An upright under a vehicle's frame takes the push and pull of the rear axle. This brace leads that force from the upright's right side into the right-hand rail.

- Datum: a point midway across the upright's side face, which looks to the right. The face is 30 mm wide, and 26 mm of it is flat between rounded corners. A 5 mm vent hole opens at the datum.
- The other end meets the middle of the rail's underside, also 30 mm wide with 26 mm flat, at 140 mm to the right, 170 mm to the rear and 135 mm up.
- Both ends are welded all round, and each end must land wholly on its flat face.
- Axial load: 3.3 kN in either direction when a wheel strikes a kerb.
- Wet and salted roads.
- 100 a year.

The two points lie √(140² + 170² + 135²) = 258 mm apart, and the load is purely axial, so a straight round tube does the job. I choose 16 × 2 mm in S355. Its 88 mm² carry 3.3 kN with 38 MPa, and the tube would yield, at about 31 kN, before it buckled.

The faces limit the diameter more than the load does. The tube meets the upright at a slant, and its footprint there is 25.2 mm wide on a flat of 26. A 20 mm tube would need 31 mm and hang over the edge. The 16 mm tube has 0.4 mm to spare on each side, so it must be centred that closely before it is tacked.

Each end is sawn to lie flat on its face: a mitre at the upright, and a compound cut at the rail. The cuts also fix the brace's angle when it is set in place. The open bore sits over the vent hole, so gas can escape while the second end is welded.

The model, in CadQuery:

```python
"""Right brace. The origin is the brief's datum, but z runs along the tube's axis to the rail, not upward. The left brace is built first, then mirrored."""

import cadquery as cq

X = cq.Vector(1, 0, 0)
Z = cq.Vector(0, 0, 1)
TUBE_WALL = 2
RAIL_H = 40
RAIL_X = 160
RAIL_Z = 370
RAIL_BOTTOM = RAIL_Z - RAIL_H / 2
CROSS_Y = (615, 1150)
BRACE_D = 16
BRACE_Z = 215
BRACE_REACH = 170
BRACE = cq.Vector(RAIL_X - RAIL_H / 2, BRACE_REACH, RAIL_BOTTOM - BRACE_Z)        # left brace: from the upright's side to the rail's underside
BRACE_FOOT = cq.Plane((RAIL_H / 2, CROSS_Y[0], BRACE_Z), BRACE.cross(X).cross(BRACE), BRACE)

BRACE_CUTS = [BRACE_FOOT.toLocalCoords(BRACE_FOOT.origin + way) for way in (X, Z)]   # normals of its two sawn ends


def make_left_brace():
    waste = 10 * BRACE_D
    tube = (
        cq.Workplane("XY", origin=(0, 0, -2 * BRACE_D))
        .circle(BRACE_D / 2)
        .circle(BRACE_D / 2 - TUBE_WALL)
        .extrude(BRACE.Length + 4 * BRACE_D)
    )
    foot = cq.Workplane(cq.Plane((0, 0, 0), normal=BRACE_CUTS[0])).rect(waste, waste).extrude(-waste)
    head = cq.Workplane(cq.Plane(Z * BRACE.Length, normal=BRACE_CUTS[1])).rect(waste, waste).extrude(waste)
    return tube.cut(foot).cut(head)


piece = make_left_brace()

result = piece.mirror("YZ")
```
